Design the wearing ring of a pump seal. It turns at 3,600 rpm against a lapped silicon carbide seat whose running face spans 105 to 120 mm diameter. Distances are measured back from the running face.

- Stainless holder: 115.65 mm H7 bore gripping from 1.6 to 7.1 mm, put on at 290 °C. Its floor, at 9.6 mm, has a 113.6 mm bore. The holder section's centroid is about 6.8 mm back.
- Behind the floor, a bellows plate dips to 11.7 mm at 111.4 mm diameter. The bellows' bore is 103.2 mm and must never touch the 101.6 mm shaft.
- Closing force: up to 445 N from the bellows, plus up to 20.7 bar outside acting down to the bellows' effective diameter. This is 110.95 mm at low pressure and 110.4 mm at full pressure. Aim for a balance ratio of 0.65 to 0.7 at low pressure.
- Allow 1 mm of wear.
- The face should stay flat as the holder's grip changes between -20 and 200 °C.
- Water, oils and mild chemicals; 600 a year.

Carbon graphite runs well on silicon carbide and is strong in compression, which is how a shrunk holder loads it. The ring is turned from resin-impregnated tube, ground outside and lapped.

**Nose.** It is turned 115.6 mm outside and 108.95 mm inside. The holder then squeezes the ring by about 0.25 mm on diameter, to 115.35 and 108.7 mm, so the balance ratio is (115.35² − 110.95²) / (115.35² − 108.7²) = 0.67, rising to about 0.75 at full pressure. A nose turned to 108.6 mm inside would have 0.67 before fitting, but only (115.35² − 110.95²) / (115.35² − 108.35²) = 0.64 in the holder, just short of the 0.65 wanted. The inner step, 1.2 mm high, covers the wear.

**Fit.** A 116 mm outside diameter gives about 0.35 mm of interference. At 200 °C the steel outgrows the carbon by 0.24 mm, so grip remains. A 20° lead eases the ring in, and its shoulder stops on the floor.

**Flatness.** The bore tapers from 107.6 mm near the nose to 103 mm, and a tail reaches through the floor. Both move material back, which puts the centroid about 6.1 mm behind the face, within 1 mm of the holder's.

**Clearance.** The tail is coned to miss the bellows plate. The 103 mm bore meets the shaft before the bellows can.

At 200 °C the face may still cone about 5 micron, to be tested.

CAD program (FreeCAD, mm):

```python
"""Face ring."""

from math import radians, sqrt, tan

import FreeCAD as App
import Part
from FreeCAD import Vector

EDGE = 0.2  # broken edges
RING_OD, RING_LENGTH = 116, 12.2
RING_ID = 103  # meets the shaft before the bellows can
TAPER_D, TAPER_LENGTH = 107.6, 8
SHOULDER_Z = 9.6
TAIL_D, TAIL_STEP, TAIL_END_D = 113, 1, 105  # coned to clear the end plate
RING_LEAD, RING_LEAD_ANGLE = 0.5, 20
RING_ROOT = 0.4  # inside corners
NOSE_OD, NOSE_ID = 115.6, 108.95  # runs on the pump's seat; the holder squeezes both by about 0.25
NOSE_HEIGHT = 1.2  # wear allowance
RING_LEAD_D = RING_OD - 2 * RING_LEAD * tan(radians(RING_LEAD_ANGLE))


def root_arc(root, side):
    """The round in a square inside corner; side is 1 for the nose, -1 for the shoulder."""
    r = side * RING_ROOT
    mid = r * (1 - 1 / sqrt(2))
    return Part.Arc(root + Vector(-r, 0, 0), root + Vector(-mid, 0, -mid), root + Vector(0, 0, -r)).toShape()


nose_root = Vector(NOSE_ID / 2, 0, NOSE_HEIGHT)
shoulder_root = Vector(TAIL_D / 2, 0, SHOULDER_Z)

outside = Part.makePolygon([
    nose_root - Vector(0, 0, RING_ROOT),
    Vector(NOSE_ID / 2, 0, 0),
    Vector(NOSE_OD / 2, 0, 0),
    Vector(RING_OD / 2, 0, EDGE),
    Vector(RING_OD / 2, 0, SHOULDER_Z - RING_LEAD),
    Vector(RING_LEAD_D / 2, 0, SHOULDER_Z),
    shoulder_root + Vector(RING_ROOT, 0, 0),
])
inside = Part.makePolygon([
    shoulder_root + Vector(0, 0, RING_ROOT),
    Vector(TAIL_D / 2, 0, SHOULDER_Z + TAIL_STEP),
    Vector(TAIL_END_D / 2, 0, RING_LENGTH),
    Vector(RING_ID / 2 + EDGE, 0, RING_LENGTH),
    Vector(RING_ID / 2, 0, RING_LENGTH - EDGE),
    Vector(RING_ID / 2, 0, NOSE_HEIGHT + TAPER_LENGTH),
    Vector(TAPER_D / 2, 0, NOSE_HEIGHT),
    nose_root - Vector(RING_ROOT, 0, 0),
])
section = Part.Wire(outside.Edges + [root_arc(shoulder_root, -1)] + inside.Edges + [root_arc(nose_root, 1)])
ring = Part.Face(section).revolve(Vector(0, 0, 0), Vector(0, 0, 1), 360)

result = ring
Part.show(result)
```
